In the moving head of a heat press, one plate takes the force of four springs and hands it to four spacers that carry the 190 °C platen. Origin: lead screw axis, y to the rear.

- **Load:** 200 N, so 50 N a spring.
- **Springs:** on 10 mm washers at (±40, ±15) mm. Shoulder screws with M5 ends come down through them and hold the plate.
- **Spacers:** at (±50, ±30), under a flat sheet hood. M4 screws pass down into the platen.
- **Height:** the crosshead waits 13 mm above the hood, and spring travel takes 8 of that.
- **Lead screw:** 8 mm, reaches through the middle.
- **Thermal cut-out:** 15 mm body at (28, 29.5), with live tabs 6.4 mm to each side. Keep 3 mm of air to them.
- **Switch vane:** M3 screws at (-20, 34) and (-28, 34); its foot ends at y = 39.
- **Room:** x = ±65, and y = 41 at the rear.

Quantity: 800 a year.

All the features go straight through, so a flat blank will do: 5 mm aluminium, laser cut, then drilled and tapped, and tumbled. The 5 mm is what the springs' travel leaves between hood and crosshead, and it gives the M5 threads six turns.

Each spring pushes 10 mm inboard of its spacer in x and 15 mm in y, which makes a lever of 18 mm. The weakest corner is the one beside the cut-out's notch: across that lever, through the spring's M5 hole, 20.6 mm of width is left between the notch and the side edge. The stress there is 50 N x 18 mm / (20.6 x 5² / 6) = 10.5 MPa. Steel isn't needed.

The notch is 22 mm wide, which keeps 4.6 mm of air to the live tabs. It runs out through the rear edge, as the cut-out's body ends only 3 mm short of that edge. Its inner corners have a 5 mm radius: a square corner would cut under the washer of the nearest spring.

The outline is 112 x 80 mm, so the vane's foot is carried over its whole depth. A 12 mm hole clears the lead screw by 2 mm all round, and four 4.5 mm holes pass the platen's screws.

The model, in build123d:

```python
"""Pressure plate."""

from build123d import *

BLOCK_R = 4
PLATEN = (112, 76, 16)
HEATER_X = 28
CUT_OUT_AT = (HEATER_X, 29.5)
SPACERS = (100, 60)
NOTCH_W = 22
PRESSURE_T = 5
SPRINGS = (80, 30)
VANE_SCREWS = [(x, 34) for x in (-20, -28)]
CLEAR = {3: 3.4, 4: 4.5, 5: 5.5, 6: 6.6}


def grid(pitches, at=(0, 0)):
    return [(at[0] + i * pitches[0] / 2, at[1] + j * pitches[1] / 2) for i in (-1, 1) for j in (-1, 1)]


def cut_out_notch():
    with BuildSketch() as notch:
        with Locations((CUT_OUT_AT[0], CUT_OUT_AT[1] + 10)):
            RectangleRounded(NOTCH_W, 2 * 10 + NOTCH_W, 5)
    return notch.sketch


PRESSURE_THREADS = {3: VANE_SCREWS, 5: grid(SPRINGS)}

with BuildPart() as plate:
    with BuildSketch():
        RectangleRounded(PLATEN[0], PLATEN[1] + 4, BLOCK_R)
        add(cut_out_notch(), mode=Mode.SUBTRACT)
        for d, places in {12: [(0, 0)], CLEAR[4]: grid(SPACERS), **PRESSURE_THREADS}.items():
            with Locations(places):
                Circle(d / 2, mode=Mode.SUBTRACT)
    extrude(amount=PRESSURE_T)

result = plate.part
```
